- Sloping top of a classroom robot's control pod. Datum: the joystick's axis at the top face; s runs down the 15° slope, v across, n outward.
- Joystick: pivot at n −7.5, tilt 23° all round, neck 9.4 mm; its cap is 17.5 mm wide, with its underside at n 6.5.
- Two 10.4 mm buttons at s −2.5, v −34.5 and −21, with 12.4 mm flanges topping out at n −3. They close at 3.5 N.
- Display: lit area 22.4 mm along v by 5.6 mm, at s −2.5, v 29.5, glass at n −3, behind a 27 × 9.6 × 1 mm window.
- Circuit board carrying all these: top at n −14.5, holes at s 7, v ±15.5 and s −14.5, v ±24.
- The pod's 2.2 mm walls end at n −2.6, about 98 mm apart outside, with a front of radius 122 at s 18. Fixing points: s −15, v ±35, n −19.
- Inward, the top meets a round wall of radius 109.3, whose upright axis is 128.5 mm away; the cover ends 15.7 mm above the datum.
- Yearly need: 500.

Stick, buttons and display all have to line up with their openings, so the cover carries their board itself, on four bosses that reach down to n −14.5. Two longer bosses at n −19 take the screws from the pod.

It is moulded in ABS with a 2.6 mm wall, which fills the height over the pod's walls. Three tabs reach down between those walls and locate it. Its inner edge curves up into the round wall with a 10 mm blend.

The joystick's hole is 20 mm wide: at 23° the neck reaches just over 9 mm from the axis. A 2.4 mm mound rings the hole and still passes under the tilted cap.

The button holes are 10.8 mm, which leaves 0.2 mm all round and traps the 12.4 mm flanges. The window lies in a recess 1.2 mm deep, on a ledge about 1 mm wide, just below the surface.

The model, in FreeCAD:

```python
"""Pod cover."""

import math
import FreeCAD as App
import Part
from FreeCAD import Vector


def tan(angle):
    return math.tan(math.radians(angle))


BOSS_D = 6.4
PILOT_D = 2.3
DRAFT = 1
RIM_Z = 69
POD_DRAFT, POD_LEAN = 9, 8  # its sides are drafted all round, and lean forward
POD_FRONT, POD_ARC, POD_HALF, POD_CORNER = 145, 122, 49, 15  # at POD_PLAN_Z
POD_PLAN_Z = 46
COVER_U, COVER_Z, COVER_SLOPE = 128.5, 53.3, 15
COVER_WALL = 2.6
COVER_BEVEL = 2.2
COVER_R = 109.3
COVER_BLEND = 10
MOUND_R, MOUND_H, STICK_HOLE = 15, 2.4, 20
BUTTONS = [(-2.5, -34.5), (-2.5, -21)]
BUTTON_D = 10.4
BUTTON_PLAY = 0.2
BUTTON_DISH = 0.6
WINDOW_AT, WINDOW, WINDOW_T, WINDOW_LEDGE = (-2.5, 29.5), (27, 9.6), 1, 1
POD_BOARD_TOP = -14.5
POD_BOARD_SCREWS = [(s, side * v) for s, v in ((7, 15.5), (-14.5, 24)) for side in (-1, 1)]
COVER_SCREWS = [(-15, -35), (-15, 35)]
COVER_BOSS_Z = -19
COVER_TABS = [(-15, -46.6, -90), (-15, 46.6, 90), (15, 0, 0)]
Z_AXIS = Vector(0, 0, 1)


def peg(d, z0, z1, draft=DRAFT, at=(0, 0)):
    """A cone that is d across at z0 and grows toward z1."""
    height = abs(z1 - z0)
    return Part.makeCone(d / 2, d / 2 + height * tan(draft), height,
                         Vector(at[0], at[1], z0), Vector(0, 0, z1 - z0))


def slot(at, length, width, z):
    """The outline of a slot along y, with its overall length and width."""
    x, y = at
    r, h = width / 2, (length - width) / 2
    a, b = Vector(x + r, y - h, z), Vector(x + r, y + h, z)
    c, d = Vector(x - r, y + h, z), Vector(x - r, y - h, z)
    return Part.Wire([
        Part.LineSegment(a, b).toShape(),
        Part.Arc(b, Vector(x, y + h + r, z), c).toShape(),
        Part.LineSegment(c, d).toShape(),
        Part.Arc(d, Vector(x, y - h - r, z), a).toShape(),
    ])


def face_normal(face):
    """The outward normal in the middle of a face."""
    u0, u1, v0, v1 = face.ParameterRange
    return face.normalAt((u0 + u1) / 2, (v0 + v1) / 2)


def edges_between(first, second):
    """The edges where a face of one list meets a face of the other."""
    others = [e for face in second for e in face.Edges]
    return [e for face in first for e in face.Edges if any(e.isSame(o) for o in others)]


COVER_IN_POD = App.Placement(Vector(COVER_U, 0, COVER_Z), App.Rotation(Vector(0, 1, 0), COVER_SLOPE))


def pod_plan(z):
    """The pod's outline at height z, before it leans."""
    grow = (z - POD_PLAN_Z) * tan(POD_DRAFT)
    back, arc_x = 78, POD_FRONT - POD_ARC
    arc, half, corner = POD_ARC + grow, POD_HALF + grow, POD_CORNER + grow
    corner_y = half - corner
    corner_x = arc_x + math.sqrt((arc - corner) ** 2 - corner_y ** 2)
    angle = math.atan2(corner_y, corner_x - arc_x)  # where the front arc meets the corner
    middle = (angle + math.pi / 2) / 2

    def point(x, y, side):
        return Vector(x, side * y, z)

    def front(side):
        return point(arc_x + arc * math.cos(angle), arc * math.sin(angle), side)

    def bend(side):
        return point(corner_x + corner * math.cos(middle), corner_y + corner * math.sin(middle), side)

    return Part.Wire([
        Part.LineSegment(point(back, half, -1), point(corner_x, half, -1)).toShape(),
        Part.Arc(point(corner_x, half, -1), bend(-1), front(-1)).toShape(),
        Part.Arc(front(-1), Vector(arc_x + arc, 0, z), front(1)).toShape(),
        Part.Arc(front(1), bend(1), point(corner_x, half, 1)).toShape(),
        Part.LineSegment(point(corner_x, half, 1), point(back, half, 1)).toShape(),
        Part.LineSegment(point(back, half, 1), point(back, half, -1)).toShape(),
    ])


def pod_prism():
    """The pod's leaning sides. Here and in pod_top, z is the round wall's upright axis, and the datum lies at x 128.5, z 53.3."""
    prism = Part.makeLoft([pod_plan(8), pod_plan(POD_PLAN_Z + 30)], True, True)
    return prism.rotated(Vector(POD_FRONT, 0, POD_PLAN_Z), Vector(0, 1, 0), POD_LEAN)


def pod_top(inset):
    """All that lies under the pod's sloping top and its blend into the body's wall."""
    slope = Part.makeBox(360, 300, 120, Vector(-300, -150, -120 - inset))
    slope = slope.transformed(COVER_IN_POD.toMatrix())
    wall = Part.makeCylinder(COVER_R - inset, 140).rotated(Vector(0, 0, 0), Z_AXIS, 180)
    top = slope.fuse(wall)
    rim = [e for e in top.Edges if isinstance(e.Curve, Part.Ellipse)]
    return top.makeFillet(COVER_BLEND + inset, rim)


def mound(inset):
    edge, top = STICK_HOLE / 2 + 1, MOUND_H - inset
    start, end = Vector(edge, 0, top), Vector(MOUND_R, 0, -inset)
    side = Part.Arc(start, Vector((edge + MOUND_R) / 2, 0, top - 0.68 * MOUND_H), end).toShape()
    rest = Part.makePolygon([end, Vector(MOUND_R, 0, -inset - 1), Vector(0, 0, -inset - 1),
                             Vector(0, 0, top), start])
    profile = Part.Face(Part.Wire([side] + rest.Edges))
    return profile.revolve(Vector(0, 0, 0), Z_AXIS, 360)


def make_pod_cover():
    blank = pod_prism().common(pod_top(0))
    sides = [f for f in blank.Faces if -0.5 < face_normal(f).z < -0.1]
    tops = [f for f in blank.Faces if face_normal(f).z > -0.01 and f.CenterOfMass.x > 100]
    blank = blank.makeChamfer(COVER_BEVEL, edges_between(sides, tops))
    blank = blank.cut(pod_top(COVER_WALL))
    blank = blank.cut(Part.makeBox(300, 300, 100, Vector(0, -150, RIM_Z)))

    cover = blank.transformed(COVER_IN_POD.inverse().toMatrix())
    cover = cover.fuse(mound(0)).removeSplitter()
    cover = cover.cut(mound(COVER_WALL))
    cover = cover.cut(peg(STICK_HOLE, -COVER_WALL, MOUND_H + 1, 2))

    # the buttons share a shallow dish with a bevelled rim
    middle = [(a + b) / 2 for a, b in zip(*BUTTONS)]
    width = BUTTON_D + 2
    length = abs(BUTTONS[1][1] - BUTTONS[0][1]) + width
    flare = 2 * 1.5 * tan(55)
    dish = Part.makeLoft([slot(middle, length, width, -BUTTON_DISH),
                          slot(middle, length + flare, width + flare, -BUTTON_DISH + 1.5)], True, True)
    cover = cover.cut(dish)

    depth = MOUND_H + COVER_WALL + 0.1
    for x, y in BUTTONS:
        cover = cover.cut(Part.makeCylinder(BUTTON_D / 2 + BUTTON_PLAY, depth, Vector(x, y, MOUND_H - depth)))
    window = slot(WINDOW_AT, *(w - 2 * WINDOW_LEDGE for w in WINDOW), MOUND_H - depth)
    cover = cover.cut(Part.Face(window).extrude(Vector(0, 0, depth)))
    ledge = slot(WINDOW_AT, *(w + 0.5 for w in WINDOW), -WINDOW_T - 0.2)
    cover = cover.cut(Part.Face(ledge).extrude(Vector(0, 0, 3)))

    # tabs that locate it between the pod's walls
    for s, v, angle in COVER_TABS:
        tab = Part.makeBox(1.3, 7, 2.8, Vector(-1.3, -3.5, -COVER_WALL - 2.2))
        place = App.Placement(Vector(s, v, 0), App.Rotation(Z_AXIS, angle))
        cover = cover.fuse(tab.transformed(place.toMatrix()))

    for at in POD_BOARD_SCREWS:
        cover = cover.fuse(peg(4.4, POD_BOARD_TOP, -COVER_WALL + 0.8, at=at))
        cover = cover.cut(peg(1.5, POD_BOARD_TOP + 9, POD_BOARD_TOP, 0.55, at))
    for at in COVER_SCREWS:
        cover = cover.fuse(peg(BOSS_D - 0.6, COVER_BOSS_Z, -COVER_WALL + 1, at=at))
        cover = cover.cut(peg(PILOT_D - 0.2, COVER_BOSS_Z + 15, COVER_BOSS_Z, 0.55, at))
    return cover.removeSplitter()


result = make_pod_cover()
Part.show(result)
```
